- The soft face of an air valve in a vacuum lifter. It must seal from the first moment with only 0.14 kg on it, then hold against 0.8 bar.
- Datum: a flat metal seat, 44 mm across, with a 20 mm port at its centre. Grit collects in a gutter round the seat.
- Carrier: a brass disc, 28 mm across and 4 mm thick, its underside 4.5 mm above the seat when the valve comes to rest. It may sink 2 mm more under vacuum. A 20 mm hub stands on the disc.
- The face must go on and come off the disc without tools or glue.
- The valve lifts 5 mm on every second hoist.
- Air with stone dust and traces of grease.
- 300 a year.

A weight of 0.14 kg can't press a flat rubber disc tight, so the sealing starts with a thin flared lip. It is 0.9 mm thick at its edge, 38 mm across, and hangs 2.5 mm below the face. At rest it is bent by 0.5 mm. Vacuum then lays it flat, and the 2.5 mm thick face comes down on the seat.

Even laid flat, the lip's edge stays about 2 mm inside the seat's edge, clear of the gutter. Over the 20 mm port the face spans freely; as a clamped disc it bends at about 0.75 x 0.08 x 10² / 2.5² = 1 MPa.

I mould it in nitrile, which stands grease. A 2 mm wall wraps the brass disc and turns in over its top by 2 mm, so the cover snaps on and peels off. That leaves a 24 mm opening round the hub.

The part in FreeCAD (millimetres):

```python
"""Valve cover. Heights are from the underside of the brass disc, which at rest is 4.5 above the seat."""

import FreeCAD as App
import Part
from FreeCAD import Vector

DISC_D = 28
DISC_T = 4
COVER_T, COVER_WALL = 2.5, 2
FLARE_D = 38
FLARE_H = 2.5
FLARE_T = 0.9


def section(corners):
    """A closed outline."""
    points = [Vector(x, 0, z) for x, z in corners]
    return Part.Face(Part.makePolygon(points + points[:1]))


r, rim, top, tip = DISC_D / 2, DISC_D / 2 + COVER_WALL, DISC_T + COVER_WALL, -COVER_T - FLARE_H
lip = [(rim - 1, -COVER_T), (FLARE_D / 2 - 0.5, tip), (FLARE_D / 2, tip), (FLARE_D / 2, tip + FLARE_T), (rim, FLARE_T / 2 - COVER_T)]
cover = section([(0, -COVER_T), *lip, (rim, top), (r - COVER_WALL, top), (r - COVER_WALL, DISC_T), (r, DISC_T), (r, 0), (0, 0)]).revolve(Vector(0, 0, 0), Vector(0, 0, 1), 360)

result = cover
Part.show(result)
```
